- Protects a lamp's mains cord where it passes through the wall of a tubular arm.
- Opening: a slot 14 × 8 mm with round ends, in one side of a 10 mm square steel tube. The wall is 0.8 mm, plus 0.06 mm of paint. Datum: the wall's outer face.
- Cord: flat, 5.8 × 3.6 mm, soft PVC. It leaves at a slant along the tube and flexes whenever the arm moves.
- The cord is already threaded, with fittings on both its ends, when this part is added.
- It is fitted by hand without tools and must not fall out.
- Room: no wider than the tube, and no deeper than 4 mm from the datum, so that the cord can pass beneath.
- 400,000 a year, four in each lamp.

Because both ends of the cord are occupied, the ring has to open. A 2.2 mm slit in one long side spreads to let the 3.6 mm cord in, and then closes as the ring is pushed into the slot. Unfilled PA6 is tough enough to flex like this and smooth against PVC. The cord would chafe on square rims as it flexes, so the passage's rims are rounded at both ends to a radius of 0.5 mm, which leaves 0.3 mm of the 0.8 mm wall flat. Each half of the mould forms one of them.

The neck is 13.8 × 7.8 mm with a 0.8 mm wall, which leaves a 12.2 × 6.2 mm passage, long enough for the cord to slant. It goes 2.6 mm deep.

At each round end a 4 mm wide barb stands 0.4 mm past the slot's edge and hooks 0.15 mm under the bare wall's thickness. Over the barbs the ring measures 14.8 mm, so it must shorten by about 0.9 mm to enter the painted slot; the slit gives it room.

The flange is 17 × 9.6 × 1 mm, inside the tube's width. It is left out above the barbs, so the mould's core reaches them directly and no slides are needed.

The model, in FreeCAD:

```python
"""Grommet."""

import FreeCAD as App
import Part
from FreeCAD import Vector

BAR = 10
BAR_WALL = 0.8
CORD_SLOT = (14, 8)
GROMMET_WALL, GROMMET_FLANGE, GROMMET_DEEP, GROMMET_BARB, GROMMET_SLIT = 0.8, (17, 9.6, 1), 2.6, (4, 0.4), 2.2
GROMMET_RIM = 0.5  # radius of the passage's rims, over which the cord flexes
FAR = 400


def slot(length, width, bottom, high):
    """An upright slot with round ends, along X."""
    r = width / 2
    x = length / 2 - r
    outline = Part.Wire([
        Part.LineSegment(Vector(-x, -r, bottom), Vector(x, -r, bottom)).toShape(),
        Part.Arc(Vector(x, -r, bottom), Vector(x + r, 0, bottom), Vector(x, r, bottom)).toShape(),
        Part.LineSegment(Vector(x, r, bottom), Vector(-x, r, bottom)).toShape(),
        Part.Arc(Vector(-x, r, bottom), Vector(-x - r, 0, bottom), Vector(-x, -r, bottom)).toShape(),
    ])
    return Part.Face(outline).extrude(Vector(0, 0, high))


def grommet_barbs():
    """A barb follows each round end of the slot and hooks under the bar's wall."""
    (width, barb), r, under = GROMMET_BARB, CORD_SLOT[1] / 2, -BAR_WALL - 0.15
    x = CORD_SLOT[0] / 2 - r
    points = [(r - 0.8, -GROMMET_DEEP), (r - 0.3, -GROMMET_DEEP), (r + barb, under - 0.4), (r + barb, under), (r - 0.8, under)]
    profile = Part.makePolygon([Vector(x, -out, z) for out, z in points + points[:1]])
    hook = (
        Part.Face(profile)
        .revolve(Vector(x, 0, 0), Vector(0, 0, 1), 180)
        .common(Part.makeBox(FAR, width, FAR, Vector(x, -width / 2, -FAR / 2)))
    )
    return [hook, hook.mirror(Vector(0, 0, 0), Vector(1, 0, 0))]


# Slit, so that it is clipped round the threaded cord and then snapped in
length, width, high = GROMMET_FLANGE
neck_length, neck_width = CORD_SLOT[0] - 0.2, CORD_SLOT[1] - 0.2

flange = Part.makeBox(length, width, high, Vector(-length / 2, -width / 2, 0))
flange = flange.makeFillet(1, [edge for edge in flange.Edges if edge.BoundBox.ZLength > high / 2])
gap = GROMMET_BARB[0] + 0.6
flange = flange.cut(Part.makeBox(FAR, gap, FAR, Vector(-FAR / 2, -gap / 2, -FAR / 2)))

neck = slot(neck_length, neck_width, -GROMMET_DEEP, GROMMET_DEEP + high)
bore = slot(neck_length - 2 * GROMMET_WALL, neck_width - 2 * GROMMET_WALL, -BAR, 2 * BAR)
slit = Part.makeBox(GROMMET_SLIT, BAR, 2 * BAR, Vector(-GROMMET_SLIT / 2, 0, -BAR))

ring = neck.multiFuse([flange] + grommet_barbs()).cut(bore).removeSplitter()
ends = [
    face for face in ring.Faces
    if min(abs(face.CenterOfMass.z - z) for z in (-GROMMET_DEEP, high)) < 1e-5
]
rims = [
    edge
    for face in ends
    for wire in face.Wires if not wire.isSame(face.OuterWire)
    for edge in wire.Edges
]

result = ring.makeFillet(GROMMET_RIM, rims).cut(slit)
Part.show(result)
```
